This shaft carries the spinning bell of a drone's lift motor, with the propeller on it. It runs at up to 4,800 rpm, outdoors, in a motor open to rain.

Heights count from the motor's mounting face toward the propeller. Two 6 x 13 x 5 bearings sit at 3 to 8 and 14 to 19 mm, with a loose spacer between their inner rings. The rings must slip on by hand and are then clamped by an M4 screw with a plain button head, 7.6 mm across, from the mounting side. The bell's hub starts at 20.5 and ends at 28, with a 6.00 mm bore; the shaft must sit fast in it.

The propeller's 40 N thrust pushes toward the mounting face. In fast flight uneven lift also bends the shaft with up to 3 N m, reversing at every turn. The bending is greatest at the bearing nearer the propeller. Yearly need: 800.

At 4,800 rpm the bending reverses 80 times a second, so fatigue decides. On a full 6 mm section 3 N m gives 3,000 × 32 / (π × 6³) = 141 MPa. At the collar even a corner of 0.1 mm radius raises that about 2.5 times, to some 350 MPa. That calls for hardened steel, which bears roughly 600 MPa dry and less when wet, and the rain for stainless: 420, turned from bar, hardened, then ground on both fits.

Normal-grade bearing bores run from 5.992 to 6.000 mm. On a journal of 5.996 mm some rings would be up to 0.004 too tight to slip on, so it is drawn at 5.988 mm and ground to between 5.986 and 5.991 mm, which leaves every ring 0.001 to 0.014 of play. The bending travels round the shaft at every turn and could make loose rings creep and wear the journal, even when clamped, so they are set on it with retaining compound, which fills the play. The seat in the bell is 6.03 mm, a press fit of 0.03. Between them stands a collar, 7.8 mm across and 1.5 mm thick. It passes the thrust from the bell to the inner ring and gives the clamping screw something to pull against. Cracks would start at sharp corners beside the collar, so both corners have a radius: 0.1 mm at the journal, which clears the ring's own rounded edge, and 0.3 mm at the seat, which clears the 0.4 mm chamfer of the bell's bore.

The shaft starts at 3.2 mm, 0.2 short of the first ring's face, so the screw head bears on the ring and not on the shaft. The M4 hole, drill point included, ends at about 13 mm. The section under the more heavily bent bearing is therefore solid.

CAD program (CadQuery, mm):

```python
"""Motor shaft."""

import cadquery as cq

PITCH = 0.7  # M4
BASE_T = 3
HUB_Z = 19
JOURNAL_PLAY = 0.012  # ground to between 5.986 and 5.991, so that every ring slips on
BELL_FLOOR_Z = 20.5
SHAFT_END_Z = 28
SHAFT_START_Z = BASE_T + 0.2  # short of the ring's face, so that the screw clamps the rings
SHAFT_JOURNAL = [(2.7, SHAFT_START_Z), (3 - JOURNAL_PLAY / 2, SHAFT_START_Z + 0.3), (3 - JOURNAL_PLAY / 2, HUB_Z), (3.9, HUB_Z), (3.9, BELL_FLOOR_Z)]
SHAFT_SEAT = [(3.015, BELL_FLOOR_Z), (3.015, SHAFT_END_Z - 0.6), (2.7, SHAFT_END_Z)]  # 0.03 tight in the bell
SHAFT_HOLE_D, SHAFT_HOLE_DEPTH = 4, 7.5
SHAFT_CORNERS = [(HUB_Z, 0.1), (BELL_FLOOR_Z, 0.3)]  # height and radius; they clear the ring's rounded edge and the bell's chamfer

shaft = (
    cq.Workplane("XZ")
    .polyline([(0, SHAFT_START_Z), *SHAFT_JOURNAL, *SHAFT_SEAT, (0, SHAFT_END_Z)])
    .close()
    .revolve(360, (0, 0), (0, 1))
)
for z, r in SHAFT_CORNERS:  # the shorter edge at each height is the inner corner
    shaft = (
        shaft.edges("%CIRCLE")
        .filter(lambda e: abs(e.Center().z - z) < 0.1)
        .sort(lambda e: e.Length())[0]
        .fillet(r)
    )

# Diameter and full depth of the drill that opens the tapped hole
pilot = SHAFT_HOLE_D - PITCH
depth = SHAFT_HOLE_DEPTH + 2 * PITCH
hole = (
    cq.Workplane("XZ", origin=(0, 0, SHAFT_START_Z))
    .polyline([
        (0, 0),
        (SHAFT_HOLE_D / 2, 0),
        (SHAFT_HOLE_D / 2, SHAFT_HOLE_DEPTH),
        (pilot / 2, SHAFT_HOLE_DEPTH),
        (pilot / 2, depth),
        (0, depth + 0.3 * pilot),
    ])
    .close()
    .revolve(360, (0, 0), (0, 1))
)

result = shaft.cut(hole)
```
